This part carries the battery and the control box of a picking robot, low in its steel frame. Sizes are from the mid-plane (x) and the front cross tube's centreline (y, rearwards).

- Two tubes, 38.1 mm wide, at y = 0 and 680; M4 threads at x = ±260 in both.
- A castor support stands on the front tube, 80 mm to each side of the middle, and reaches back to y = 4.8.
- Battery: 520 x 260 mm, 42 kg, centred at y = 195. M6 threads for its straps at x = ±170, y = 41 and 349; for its side stops at x = ±270.5, y = 105 and 285.
- Control box, 10 kg: M6 threads at x = ±282, y = 410 and 600.
- It goes in from the rear, between legs 594 mm apart.
- Sag: at most 5 mm.
- Hands reach over its edges in service.
- 20 a year.

A flat plate takes every fixing at one level. I use 6.35 mm 6061, laser-cut and drilled: thick enough to tap M6 directly, so no nuts are needed underneath. In steel the same plate would weigh about 20 kg instead of 7.

It is 588 mm wide, which leaves 3 mm on each side between the legs. The front edge stops at y = 8, just behind the castor support. Two ears reach forward beside it to rest on the front tube, each starting 20 mm clear of the support.

The plate spans 680 mm freely. Battery, box and its own weight bend it by 2.4 + 0.5 + 0.3 = 3.2 mm in the middle. The battery causes a stress of only about 15 MPa, so sag is what sets the thickness. The edges are drawn sharp; a router breaks them on both faces for the hands.

The part in build123d (millimetres):

```python
"""Floor. Here y counts from the robot's nose: the front cross tube's centreline is at y = 620. The plate's underside is at z = 0."""

from functools import cache
from build123d import *

UP = (0, 0, 1)
BOTH = (-1, 1)
STANDING = (Align.CENTER, Align.CENTER, Align.MIN)
CLEAR = {3: 3.4, 4: 4.5, 5: 5.5, 6: 6.6, 8: 9, 10: 11}  # clearance holes for metric screws
STOUT = 6.35
BUFFER_D = 20
TUBE = 38.1
STATIONS = (225, 620, 1300, 1780)  # y of the cross tubes and posts
BRIDGE_W = 160
FLOOR_HALF, FLOOR_SCREW_X = 294, (-260, 260)  # it slides in from the tail, between the legs
BATTERY, BATTERY_Y = (520, 260, 220), 815
STRAP_X = 170
STRAP_FOOT = 32
BOX_Y = 1125
BOX_FEET = [(x, y) for x in (-282, 282) for y in (-95, 95)]


def block(x0, x1, y0, y1, z0, z1, mode=Mode.ADD):
    with Locations(((x0 + x1) / 2, (y0 + y1) / 2, (z0 + z1) / 2)):
        Box(abs(x1 - x0), abs(y1 - y0), abs(z1 - z0), mode=mode)


def rods(points, way, d, length, mode=Mode.ADD):
    with Locations(*[Plane(p, z_dir=way) for p in points]):
        Cylinder(d / 2, length, align=STANDING, mode=mode)


def holes(points, way, d, depth):
    rods(points, way, d, depth, Mode.SUBTRACT)


def corners_of(pitch, at=(0, 0)):
    return [(at[0] + a * pitch[0] / 2, at[1] + b * pitch[1] / 2) for a in BOTH for b in BOTH]


def at_z(z, points):
    return [(x, y, z) for x, y in points]


def outline(plane, *corners):
    """A polygon; a third number rounds its corner, or chamfers it if negative."""
    points = [c[:2] for c in corners]
    clockwise = sum(a[0] * b[1] - a[1] * b[0] for a, b in zip(points, points[1:] + points[:1])) < 0
    with BuildSketch(plane) as shape:
        Polygon(*(points[::-1] if clockwise else points), align=None)
        for x, y, size in [c for c in corners if len(c) == 3]:
            corner = shape.vertices().sort_by_distance((x, y))[0]
            fillet(corner, size) if size > 0 else chamfer(corner, -size)
    return shape.sketch


def rounded(plane, x0, x1, y0, y1, r):
    return outline(plane, (x0, y0, r), (x1, y0, r), (x1, y1, r), (x0, y1, r))


STRAP_SCREWS = [(s * STRAP_X, BATTERY_Y + e * (BATTERY[1] / 2 + STRAP_FOOT - 8)) for s in BOTH for e in BOTH]
BATTERY_STOPS = corners_of((BATTERY[0] + BUFFER_D + 1, BATTERY[1] - 80), (0, BATTERY_Y))
FLOOR_SCREWS = [(x, y) for x in FLOOR_SCREW_X for y in STATIONS[1:3]]


@cache
def make_floor():
    with BuildPart() as floor:
        extrude(rounded(Plane.XY, -FLOOR_HALF, FLOOR_HALF, STATIONS[1] + 8, STATIONS[2] + TUBE / 2, 5), STOUT)
        for s in BOTH:  # ears on the front tube, beside the castor bridge
            block(s * (BRIDGE_W / 2 + 20), s * (FLOOR_HALF - 10), STATIONS[1] - TUBE / 2, STATIONS[1] + 8, 0, STOUT)
        holes(at_z(0, FLOOR_SCREWS), UP, CLEAR[4], STOUT)
        holes(at_z(0, STRAP_SCREWS + BATTERY_STOPS + [(x, BOX_Y + y) for x, y in BOX_FEET]), UP, 6, STOUT)
    return floor.part


result = make_floor()
```
